- Free piston with rod that drives a saw blade to and fro, about 5,900 strokes a minute at 6.3 bar.
- Datum: front end of the cylinder; plus is rearward.
- Cylinder bore 18 mm. Bumper faces at +3 and +25. Two 7 mm exhaust ports at +13, which the piston must cover fully as it passes.
- The rod runs in an 8 mm bush from -18 to -6, then through an O-ring that ends at -3.85.
- The blade holder screws on in front and must stay 2 mm clear of the bush's front end. Its hole: 8.02 mm plain for 5 mm, M8 x 1 to 14.7 mm, floor at 16.5 mm.
- Only the rear face can be reached to hold it for tightening.
- Air force 160 N; knocks up to 320 N; some side load from the blade.
- No ring on the piston; oil mist only.
- 6,000 a year.

With no piston ring, the seal is the fit. The head is ground to 17.97 mm, 0.03 mm under the bore. It is 8 mm long, 7.4 mm between its chamfers, so it covers a 7 mm port with 0.2 mm over at each side.

I turn head and rod in one piece from 16MnCr5, then harden and grind it; the thread stays soft. With the piston on the rear bumper, a rod length of 37.5 mm keeps the holder 2.5 mm clear of the bush.

The ground 7.96 mm rod enters the holder's plain bore by 3.5 mm, so bending is taken there and not in the thread. A 6.6 mm tip butts on the floor for tightening.

A relief in front of the head gives the grinding wheel its run-out, and at full forward travel it still stops short of the O-ring. A 5 mm hexagon socket in the rear face takes the key.

CAD program (FreeCAD, mm):

```python
"""Piston. The ground rod enters the holder, so that the thread is spared its bending; a key in the rear face holds it for tightening.

X runs rearward from the holder's rear end, not from the cylinder's front end; the head starts at X = ROD_L."""

import math

import FreeCAD as App
import Part
from FreeCAD import Vector

EDGE, LEAD = 0.3, 0.7  # chamfers: a broken edge, the start of a thread
RELIEF = 2
HOLDER_X = 6.5
HOLDER_L = 34
NOSE_LINER_X = 3
NOSE_LINER_L = 35
FLANGE_T = 3
BORE, PISTON_L, RUNNING = 18, 8, 0.04
SEALING = 0.03  # play of the ground head in the cylinder; it seals by this fit alone
PISTON_KEY, PISTON_KEY_L, PISTON_HOLE, PISTON_DRILLED = 5, 4, 5.2, 5.5
TRAVEL_REAR = 8
ROD_D, ROD_THREAD, ROD_THREAD_L, ROD_TIP_D, ROD_TIP_L = 8, 8, 9.5, 6.6, 3.5
HOLDER_DRILLED = 16.5
FLOAT_FRONT = 5.5
BUFFER_L = 15
LIP_L = 2.5
HEAD_T = 4.5
GASKET_T = 0.5
REAR_BUMPER_T = 2
CYLINDER_L = 30
CYLINDER_WALL = 3
FRONT_SPRING_L = BUFFER_L + FLOAT_FRONT + LIP_L
SPRING_X = NOSE_LINER_X + NOSE_LINER_L + FLANGE_T
HEAD_X = SPRING_X + FRONT_SPRING_L
CYLINDER_X = HEAD_X + HEAD_T + GASKET_T
CHEST_X = CYLINDER_X + CYLINDER_L
REAR_BUMPER_X = CHEST_X - CYLINDER_WALL - REAR_BUMPER_T
ROD_L = REAR_BUMPER_X - TRAVEL_REAR - PISTON_L - HOLDER_X - HOLDER_L


def turned(x, *steps):
    """Revolves steps of (diameter, length, front chamfer, rear chamfer) about X, from x on."""
    points = [(x, 0)]
    for step in steps:
        d, length, front, rear = (*step, 0, 0)[:4]
        points += [(x, d / 2 - front), (x + front, d / 2), (x + length - rear, d / 2), (x + length, d / 2 - rear)]
        x += length
    points = [*dict.fromkeys(points), (x, 0)]
    profile = Part.makePolygon([Vector(px, py, 0) for px, py in points + points[:1]])
    return Part.Face(profile).revolve(Vector(0, 0, 0), Vector(1, 0, 0), 360)


plain, end = HOLDER_DRILLED - ROD_TIP_L - ROD_THREAD_L + ROD_L, ROD_L + PISTON_L
piston = turned(-HOLDER_DRILLED, (ROD_TIP_D, ROD_TIP_L, 0.2), (ROD_THREAD, ROD_THREAD_L, LEAD), (ROD_D - RUNNING, plain - RELIEF - 0.5),
                (ROD_D - 0.5, RELIEF), (ROD_D + 0.5, 0.5, 0.5), (BORE - SEALING, PISTON_L, EDGE, EDGE))

hole = Part.makeCylinder(PISTON_HOLE / 2, PISTON_DRILLED, Vector(end, 0, 0), Vector(-1, 0, 0))
key_r = PISTON_KEY / math.cos(math.pi / 6) / 2
corners = [Vector(end, key_r * math.cos(i * math.pi / 3), key_r * math.sin(i * math.pi / 3)) for i in range(6)]
key = Part.Face(Part.makePolygon(corners + corners[:1])).extrude(Vector(-PISTON_KEY_L, 0, 0))

result = piston.cut(hole).cut(key).removeSplitter()
Part.show(result)
```
